Supports the right end of a fixed weapon shaft in the plastic upright of a combat robot.

- Datum: outer face of the upright, on the shaft's axis. The HDPE is 9.5 mm thick with a 14 mm hole, and its front is rounded to 16.4 mm radius about the axis.
- Shaft: 10 mm shoulder screw, head 16 mm across. The head's underside must stay at least 2.8 mm out from the datum, or the shaft bottoms at its other end. Its clamp must not rest on plastic.
- Inside, a metal stator carrier lies against the upright. Four M3 screws from outside draw it up, 12.5 mm before and behind the axis and 9.5 mm above and below it. Its threads are 7 mm deep.
- Exposed to blows from opponents.
- Three robots a year, one in each.

The clamp needs a metal path through the upright, so a sleeve 9.5 mm long, exactly the upright's thickness, reaches the stator carrier. It is 14.08 mm across and presses into the 14 mm hole. Its wall is 2 mm round the shaft.

The flange spreads the screws' pull and the blows over the HDPE. It has the upright's own 16.4 mm radius, so it doesn't reach forward of the upright, where an opponent would catch it. At 3.42 mm thick it keeps the shaft's head far enough out, and M3 x 20 screws then fill the carrier's threads.

The shaft's head covers 8 mm of radius and overlaps the upper and lower screws, which sit at 9.5 mm. Those two must therefore be countersunk and go in before the shaft; the other two are made the same.

Sleeve, flange and bore are turned from 7075 bar in one set-up, which keeps them concentric. The screw holes are drilled in a jig.

CAD program (build123d, mm):

```python
"""Shaft ring. Its sleeve passes through the right upright and meets the stator carrier, so that the shaft clamps metal only. The flange lies on the upright at z = 0."""

from build123d import *

RAIL_T = 9.5
NOSE_R = 16.4
M3_CLEAR = 3.4
M3_SINK = 6.8
SHAFT_LEAD_IN = 0.5
PLATE_T = 3.42  # the flange, turned from the bar with its sleeve
RAIL_GRIP = 0.08
SHAFT_D = 10
SLEEVE_D = 14
TUBE_EDGE = 0.3
STATOR_SCREWS = [(12.5, 0), (0, 9.5), (-12.5, 0), (0, -9.5)]
UP = (Align.CENTER, Align.CENTER, Align.MIN)
DOWN = (Align.CENTER, Align.CENTER, Align.MAX)


def shaft_bore():
    """Cuts the way for the spinner's shaft, with its lead-in."""
    CounterSinkHole(SHAFT_D / 2, SHAFT_D / 2 + SHAFT_LEAD_IN, counter_sink_angle=90)


with BuildPart() as plate:
    Cylinder(NOSE_R, PLATE_T, align=UP)
    Cylinder((SLEEVE_D + RAIL_GRIP) / 2, RAIL_T, align=DOWN)
    chamfer([plate.edges().sort_by(Axis.Z)[k] for k in (0, -1)], TUBE_EDGE)
    with Locations((0, 0, PLATE_T)):
        shaft_bore()
        with Locations(*STATOR_SCREWS):
            CounterSinkHole(M3_CLEAR / 2, M3_SINK / 2, counter_sink_angle=90)

result = plate.part
```
